- Frames a camera lens in the face of a pet feeder and keeps light from the infrared lamps round it out of the lens.
- Datum: the lens axis, and the front of a milky infrared window as z = 0. The window has an 18.7 mm hole and is 1.4 mm thick.
- Lens: 14 mm across, front at z = −1.7 mm; it must stay free.
- Lamp board: front at z = −7.5 mm, with a 15.4 mm hole for the lens.
- A clear cover disc, 16.4 mm across and 1.2 mm thick, is to sit in front of the lens with its back at z = −0.3 mm. A foam ring behind it, 14 mm across, presses on the lens.
- No mechanical load beyond wiping and a cat's nose. It is the dark rim that the owner sees.
- 30,000 a year.

Stray infrared would fog the night picture, so the ring needs a dark sleeve as much as a frame. I mould it in black ABS, which also gives the visible rim its colour without paint. The pigment must be carbon black, for many black dyes let infrared through.

The sleeve fills the window's hole at 18.6 mm and runs back to z = −7.3, only 0.2 mm short of the lamp board. That leaves only a slit between lamps and lens. Its bore is 14.6 mm, 0.3 mm a side round the lens, and flares at the rear end to find the lens during assembly. The wall is nearly 2 mm.

In front, a flange of 20.6 mm covers the hole's edge and gives about 1 mm all round for glue on the window. It stands 1 mm proud with a 0.6 mm round. A recess of 16.7 mm takes the disc on a ledge at −0.3 mm, so the disc ends 0.1 mm below the rim and a wiping cloth meets the ring first. The mould parts under the flange.

The model, in CadQuery:

```python
"""Lens ring. From the infrared window's front; its sleeve screens the lens from the infrared lamps."""

import cadquery as cq

BOARD_T = 1.2
FACE_Z = 42
LENS_RING_D = 20.6
LENS_HOLE_D = 18.6
LENS_WINDOW_D = 16.4
LAMP_BOARD_Z = 33.3
LENS_D = 14

end, bore = LAMP_BOARD_Z + BOARD_T + 0.2 - FACE_Z, LENS_D / 2 + 0.3

ring = (
    cq.Workplane("XZ")
    .moveTo(LENS_RING_D / 2, 0)
    .lineTo(LENS_RING_D / 2, 1 - 0.6)
    .tangentArcPoint((-0.6, 0.6), relative=True)
    .lineTo(LENS_WINDOW_D / 2 + 0.15, 1)
    .lineTo(LENS_WINDOW_D / 2 + 0.15, -0.3)
    .lineTo(bore, -0.3)
    .lineTo(bore + 0.1, end + 0.4)
    .lineTo(bore + 0.5, end)
    .lineTo(LENS_HOLE_D / 2 - 0.1, end)
    .lineTo(LENS_HOLE_D / 2, 0)
    .close()
    .revolve(360, (0, 0, 0), (0, 1, 0))
)

result = ring
```
